An air cylinder slides a sheet-steel fume gate along a duct. Design the piece that passes the push from the piston rod to the gate.

The rod's axis is the datum. The gate's flat top, 2 mm sheet, lies 33 mm below it and parallel to it. The rod is 8 mm thick and ends in 20 mm of M8 thread, which must also hold two thin nuts of 4 mm and two washers, each 28 mm across and 3 mm thick.

Duct and cylinder are both mounted on a large weldment, so the rod may stand up to 4 mm off its nominal place in any direction. It must not be forced sideways, or its seal will wear. The cylinder pushes and pulls with up to 188 N. Warm fumes and fine metal dust surround it. Yearly need: 450.

The misalignment decides the shape. A close hole would drag the rod to one side, so the rod passes freely through a 20 mm hole and is clamped wherever it happens to stand. The 28 mm washers still just cover the hole when the rod is 4 mm off centre.

Nuts and washers use 14 of the 20 mm of thread, which leaves 6; a 4 mm plate fits with a little to spare. It is 40 wide and 48 high, with the hole 33 above its foot.

With the rod 4 mm too high, 188 N bends the foot with 188 × 37 = 7.0 N m. A section of 40 × 4 then sees 65 MPa, comfortable for S235. A flat plate needs no bend, so it is laser cut and welded upright on the gate. Both are zinc plated together afterwards, as the weld would burn off an earlier coating.

CAD program (CadQuery, mm):

```python
"""Gate lug."""

import cadquery as cq

CROSS_TOP = 690
CROSS_TUBE = (100, 200, 6)
DUCT = (250, 150, 5)
DUCT_Z = CROSS_TOP - CROSS_TUBE[1] - DUCT[1] / 2
SHEET = 2
DUCT_TOP = DUCT_Z + DUCT[1] / 2
GATE_LUG = (40, 48, 4)
CYLINDER_Z = 525
LUG_HOLE = 20

width, height, t = GATE_LUG
result = (
    cq.Workplane("XY")
    .workplane(offset=-t / 2)
    .center(0, DUCT_TOP + SHEET - CYLINDER_Z + height / 2)
    .rect(width, height)
    .extrude(t)
    .cut(cq.Workplane("XY").circle(LUG_HOLE / 2).extrude(t, both=True))
)
```
